At the lower end of a 50 mm air cylinder bored in an aluminium frame, this part guides and seals the 19.9 mm piston rod. Measured from the cylinder's floor, a 30 mm bore continues 38 mm down to open air. Air enters the cylinder through a 4 mm hole in the floor, 21 mm from the axis, and must never be blocked.

The piston carries a rubber ring, 36 mm outside and 22 inside, which has to land on your part 3 mm above the floor with up to 960 N. Use a bought bush of 20 x 23 x 20 mm and O-rings of 20 x 2.5 on the rod and 27 x 2 in the frame. Pressure is 0.49 MPa and the frame is baked at 150 °C. Output is 800 a year.

The bake decides the material. The gland is pressed into aluminium with 0.05 mm of interference. At 150 °C a steel gland would lose about 0.045 mm of that, and bronze CuSn12 only about 0.02. Bronze is also kind to the rod if the bush wears.

A flange 36 mm in diameter and 3 mm thick rests on the cylinder's floor and takes the piston's landing. Its edge stays 1 mm clear of the air hole. The body below is 30.05 mm in diameter and 29 mm long.

The bush goes in from below, in a 23 mm seat 20 mm deep. Above it the bore is 20.2 mm, so the bush alone guides the rod. The rod's O-ring sits near the top in a 24.3 mm groove, squeezed 12% to keep friction low. The outer O-ring doesn't slide and gets 25%.

Everything is turned. The press diameter is ground, and 0.5 mm chamfers lead it in.

The model, in build123d:

```python
"""Gland."""

from build123d import *

ROD_D = 20
GLAND_D, GLAND_L, GLAND_FLANGE, GLAND_SEAL_Z, ROD_SEAL_Z = 30, 29, 3, -10, -3
GLAND_PRESS, GLAND_BORE, BUSH_OD, BUSH_L = 0.05, ROD_D + 0.2, 23, 20  # ISO 3547 bush
BUMPER_OD = 36
GLAND_SEAL = (27, 2)
ROD_GROOVE, GLAND_GROOVE = (24.3, 3.15), (GLAND_SEAL[0], 3)  # diameter, width
UP, DOWN = (Align.CENTER, Align.CENTER, Align.MIN), (Align.CENTER, Align.CENTER, Align.MAX)
UNDER = Rot(180, 0, 0)


def drill(d, depth):
    Cylinder(d / 2, depth, align=DOWN, mode=Mode.SUBTRACT)


def make_ring(outer, inner, height, align=UP):
    with BuildPart() as ring:
        Cylinder(outer / 2, height, align=align)
        Hole(inner / 2)
    return ring.part


def groove(surface, size, z):
    root, width = size
    with Locations((0, 0, z)):
        add(make_ring(max(surface, root), min(surface, root), width, Align.CENTER), mode=Mode.SUBTRACT)


with BuildPart() as gland:
    Cylinder(BUMPER_OD / 2, GLAND_FLANGE, align=UP)
    Cylinder((GLAND_D + GLAND_PRESS) / 2, GLAND_L, align=DOWN)
    Hole(GLAND_BORE / 2)
    with Locations(Pos(0, 0, -GLAND_L) * UNDER):
        drill(BUSH_OD, BUSH_L)
    ends = gland.edges().filter_by(GeomType.CIRCLE).group_by(Axis.Z)
    chamfer(ends[0] + ends[-1], 0.5)
    groove(BUMPER_OD, GLAND_GROOVE, GLAND_SEAL_Z)
    groove(ROD_D, ROD_GROOVE, ROD_SEAL_Z)

result = gland.part
```
